The leakage sensor of a residual current device is a ring of nickel-iron tape, 17.9 outside, 11.7 inside and 13 wide, which loses its permeability under any strain, so it needs a box that bears the pull of the sensing winding in its place. Design one half of that box, to be used twice on each ring; sizes are from the ring's axis and mid-plane. The winding adds 0.5 all round, and must leave an eye for two 2.5 mm conductors, centred 2.9 to either side of the axis; wound, the sensor lies in a cradle 20.4 in diameter and 15.5 long. We need 200,000 halves a year.

Nothing may press on the ring, yet wire is wound tightly round it. Two equal cups of polyamide meet rim to rim at the mid-plane, so the winding's pull goes from cup to cup. One injection mould makes both halves.

Each cup is 19.4 outside, 10.2 inside and 7.2 high, with walls and floor of 0.6. The ring has 0.15 of room at the rim, still 0.09 at the floor after the draft, and 0.1 at each end.

Outside there is no more space: 19.4 + 2 x 0.5 = 20.4 fills the cradle, so a thicker outer wall would not fit. Inside, the winding leaves an eye of 10.2 - 2 x 0.5 = 9.2, and the conductors need 2 x (2.9 + 1.25) = 8.3.

The edges of the floor are rounded by 0.5, as the thin wire is drawn over them and a sharp corner would cut its enamel.

CAD program (build123d, mm):

```python
"""Core cup. Two of them, rim to rim, bear the winding's pull; the ring core lies free between them in silicone grease. The rim is z = 0."""

from math import radians, sin, tan
from build123d import *

DRAFT = 0.5
EDGE_R = 0.5
RING_D = 19.4
RING_BORE = 10.2
RING_L = 14.4
RING_WALL = 0.6


def around(corners):
    points = [Vector(c[0], c[1]) for c in corners]
    return zip(points[-1:] + points[:-1], points, points[1:] + points[:1], [c[2] if len(c) > 2 else 0 for c in corners])


def rounded(before, corner, after, r):
    """Start, middle and end of the arc that rounds a corner."""
    if r <= 0:
        return [corner]
    a, b = (before - corner).normalized(), (after - corner).normalized()
    half = radians(a.get_angle(b)) / 2
    return [corner + a * (r / tan(half)), corner + (a + b).normalized() * (r / sin(half) - r), corner + b * (r / tan(half))]


def chain(stations):
    edges = []
    for here, there in zip(stations, stations[1:]):
        if len(here) == 3:
            edges.append(Edge.make_three_point_arc(*here))
        if (there[0] - here[-1]).length > 1e-6:
            edges.append(Edge.make_line(here[-1], there[0]))
    return Wire(edges)


def sketch(corners):
    stations = [rounded(*c) for c in around(corners)]
    return Face(chain(stations + stations[:1]))


def spun(corners):
    """Revolves an outline of (radius, z) about Z."""
    revolve(Plane.XZ * sketch(corners), Axis.Z)


inner, outer, floor = RING_BORE / 2, RING_D / 2, RING_L / 2
lean = floor * tan(radians(DRAFT))
with BuildPart() as cup:
    spun([(inner, 0), (outer, 0), (outer - lean, floor, EDGE_R), (inner + lean, floor, EDGE_R)])
    room = [(inner + RING_WALL, 0), (outer - RING_WALL, 0), (outer - RING_WALL - lean, floor - RING_WALL), (inner + RING_WALL + lean, floor - RING_WALL)]
    revolve(Plane.XZ * sketch(room), Axis.Z, mode=Mode.SUBTRACT)

result = cup.part
```
